Inside each hollow toy finger something must pull it shut and also push it open. Datum: palm front, finger's centreline, at the hand's seam; X rearward, Z toward the palm side.

- Tunnel: at X 0 it is 8.2 mm wide, from Z −5 to 1.9; every side closes in by 0.55° toward its end at X −76.
- The finger bends at X −27 and −51.5, by 68° and 50°, on hinges at the tunnel's floor. Each notch is 13 mm wide at the top. The whole finger also turns by 38° on the palm, about a knuckle at X 2.7, Z −4.4.
- Fingertip: a boss with its top at Z −0.5 takes a 2 x 6 screw at X −68.
- Drive: a 3.2 mm post at X 12, under a plate at Z 1.15; a rib lies below at Z −1.35. The post moves 22.5 mm rearward. The part reaches it through a window in the palm's front, 7.2 mm wide, with a 3.6 mm slot under it.
- Pull 91 N at worst, push 2.3 N. 10,000 cycles, dry.
- 400,000 a year.

Pulling wants a thin band that bends easily; pushing wants one that cannot sag. A flat strap, 6.4 x 0.6 mm, carries 91 N at 24 MPa, and PA6 stands that and the bending. To let it push, a keel 1.2 mm wide stands under it behind each notch and rides about 0.3 mm off the tunnel's floor. The strap then stays near the ceiling, about 5.5 mm above the hinges, where a small push does most. Keels and ends of different thickness could not be cut from strip, so it is injection moulded, in a straight pull.

The rear end thickens to 2.2 mm round a 3.4 mm eye, which fits between plate and rib with 0.15 mm each way and so cannot leave the post. The front end is a tongue 6 mm wide and 1.5 thick at the screw. It butts on the tunnel's end, so its 2.2 mm hole finds the boss unseen.

CAD program (build123d, mm):

```python
"""Index and ring tendon. A strap with an eye at its rear, and at its front a tongue that butts on the tunnel's end and is screwed down on the tip's boss.
A keel behind each notch rides on the tunnel's floor, so that the strap can push the finger open as well"""

import math
from build123d import *

RIB_DRAFT = 0.6
FINGERS = {"index": (24, 27, 24.5, 26.5), "middle": (8, 29, 27, 26.5), "ring": (-8, 27, 24.5, 26.5), "little": (-24, 21, 21, 23.5)}
FLOOR = -5
CORE_DRAFT = 0.55
TIP_SCREW_FROM_END = 10
TIP_WALL = 2
STRAP, STRAP_WIDTH = 0.6, 6.4
STRAP_TOP, TONGUE_END, TONGUE_WIDTH, TONGUE_THICKNESS, TONGUE_HOLE = 1, 3, 6, 1.5, 2.2
KEEL_X, KEEL_LENGTH, KEEL = 7, 2.6, 1.2
EYE_X = 12
EYE_LENGTH = 7
EYE_THICKNESS = 2.2
EYE_HOLE = 3.4


def tan(degrees):
    return math.tan(math.radians(degrees))


def outline(corners, inset=0):
    """A polygon with a radius at each corner, drawn in by inset."""
    with BuildSketch() as shape:
        Polygon(*[corner[:2] for corner in corners], align=None)
        for x, y, radius in corners:
            if radius:
                fillet(shape.vertices().sort_by_distance((x, y, 0))[0], radius)
        if inset:
            offset(amount=-inset, kind=Kind.INTERSECTION)
    face = shape.face()
    return face if face.normal_at().Z > 0 else -face


def across(points, width=120):
    """A side profile of (x, z) points, drawn out across Y."""
    with BuildPart() as prism:
        with BuildSketch(Plane.XZ):
            Polygon(*points, align=None)
        extrude(amount=width / 2, both=True)
    return prism.part


def rib(x0, x1, y0, y1, tip, root, draft=RIB_DRAFT):
    """A rib of these sizes at its tip, which thickens toward its root."""
    grow = 2 * abs(root - tip) * tan(draft)
    with BuildPart() as part:
        for z, more in ((tip, 0), (root, grow)):
            with BuildSketch(Plane.XY.offset(z)), Locations(((x0 + x1) / 2, (y0 + y1) / 2)):
                Rectangle(abs(x1 - x0) + more, abs(y1 - y0) + more)
        loft(ruled=True)
    return part.part


def post(x, y, diameter, tip, root, draft=RIB_DRAFT):
    """A boss or a core pin of this diameter at its tip, which thickens toward its root."""
    plane, height = Plane((x, y, tip), z_dir=(0, 0, root - tip)), abs(root - tip)
    if draft:
        return Solid.make_cone(diameter / 2, diameter / 2 + height * tan(draft), height, plane)
    return Solid.make_cylinder(diameter / 2, height, plane)


def hinges(finger):
    """Where the middle hinge and the tip hinge lie along X."""
    _, first, second, _ = FINGERS[finger]
    return -first, -first - second


def tip_screw_x(finger):
    return TIP_SCREW_FROM_END - sum(FINGERS[finger][1:])


def narrowing(x):
    """How far each side of the tunnel has drawn in at x."""
    return -x * tan(CORE_DRAFT)


def tendon_holes(finger):
    """The hole for the tip screw, and the eye; each has a lead-in."""
    holes = ((tip_screw_x(finger), TONGUE_HOLE), (EYE_X, EYE_HOLE))
    return [post(x, 0, size, STRAP_TOP - EYE_THICKNESS, STRAP_TOP + 1, 0).fuse(post(x, 0, size - 0.2, STRAP_TOP - 0.3, STRAP_TOP + 0.1, 45)) for x, size in holes]


finger = "index"

x, under = tip_screw_x(finger), STRAP_TOP - STRAP
nose, rear = TIP_WALL + 0.1 - sum(FINGERS[finger][1:]), EYE_X + EYE_LENGTH / 2
tongue_under, eye_under, half, narrow = STRAP_TOP - TONGUE_THICKNESS, STRAP_TOP - EYE_THICKNESS, STRAP_WIDTH / 2, TONGUE_WIDTH / 2
with BuildPart() as tendon:
    add(across([(nose, STRAP_TOP), (nose, under), (x - TONGUE_END, tongue_under), (x + TONGUE_END, tongue_under), (x + 2 * TONGUE_END, under),
                (rear - EYE_LENGTH - 1.5, under), (rear - EYE_LENGTH, eye_under), (rear - 0.9, eye_under), (rear, eye_under + 0.9), (rear, STRAP_TOP)]))
    with BuildSketch():
        flank = [(nose, narrow, 1), (x + TONGUE_END, narrow, 0), (x + 2 * TONGUE_END, half, 0), (rear, half, 1)]
        add(outline([*flank, *[(at, -y, radius) for at, y, radius in flank[::-1]]]))
    extrude(amount=EYE_THICKNESS, both=True, mode=Mode.INTERSECT)
    for hinge in hinges(finger):
        add(rib(hinge + KEEL_X - KEEL_LENGTH / 2, hinge + KEEL_X + KEEL_LENGTH / 2, -KEEL / 2, KEEL / 2, FLOOR + narrowing(hinge) + 0.2, under))
    add(tendon_holes(finger), mode=Mode.SUBTRACT)

result = tendon.part
```
